In a small servo's gearbox, a fixed steel pin 1.985 mm in diameter stands in a glass-filled nylon floor only 1.3 mm thick, and this bush anchors its lower end. Taking z from the floor's underside, the hole is 4.47 mm across from z 0 to 1.3, the pin, chamfered 0.3 mm at its end, starts at z 0, and a gear that turns on the pin at up to 3,640 rpm has its flat underside at z 1.8 and needs something to rest on. A motor's flat end lies against the floor's underside and covers part of the hole. The pin pushes sideways with about 250 N when the servo stalls, must not turn or creep out, and sets the gear centres; 20,000 bushes are needed a year, running in grease.

Pressed straight into the floor, the pin would load the nylon with 250 / (1.985 × 1.0) = 126 MPa, as its chamfer takes up 0.3 mm of the floor's 1.3 mm. A 4.5 mm shank with a 0.15 mm chamfer brings that down to 250 / (4.5 × 1.15) = 48 MPa, which I accept for stalls.

The bush is turned from free-cutting brass. The shank is 1.3 mm long, to end flush with the floor, and 0.03 mm tight in its hole, with a knurl that bites into the nylon. The bore is 1.95 mm, so the pin is nominally 0.035 mm tight and is held over about 1.3 mm, between the chamfers. Bore and shank are made in one chucking, because any error between them moves the gear centres.

A flange 5.5 mm across and 0.45 mm thick stops the bush at the right depth. Its top is at z 1.75, so the gear runs on brass and not on nylon, with 0.05 mm to spare. The mouth of the bore is chamfered to start the pin.

The model, in build123d:

```python
"""Deck bush; z = 0 is the floor's underside. Its flange stops it on the floor and carries the gear. The knurl is drawn plain"""

from build123d import *

EDGE_BREAK = 0.15
# The floor's underside and top, as heights in the whole servo
DECK_UNDER = 21.7
DECK_FLOOR = 23.0
DECK_BUSH_D, DECK_BUSH_BORE, FLANGE_D, FLANGE_T = 4.5, 1.95, 5.5, 0.45  # the centre pin is pressed into it
ON_FLOOR = (Align.CENTER, Align.CENTER, Align.MIN)


def rims(builder, diameter):
    """The circular edges of that diameter."""
    return builder.edges().filter_by(GeomType.CIRCLE).filter_by(lambda e: abs(2 * e.radius - diameter) < 0.001)


shank = DECK_FLOOR - DECK_UNDER
with BuildPart() as bush:
    Cylinder(DECK_BUSH_D / 2, shank, align=ON_FLOOR)
    chamfer(bush.edges().group_by(Axis.Z)[0], EDGE_BREAK)
    with Locations((0, 0, shank)):
        Cylinder(FLANGE_D / 2, FLANGE_T, align=ON_FLOOR)
    Hole(DECK_BUSH_BORE / 2)
    chamfer(rims(bush, DECK_BUSH_BORE).sort_by(Axis.Z)[-1], EDGE_BREAK)

result = bush.part
```
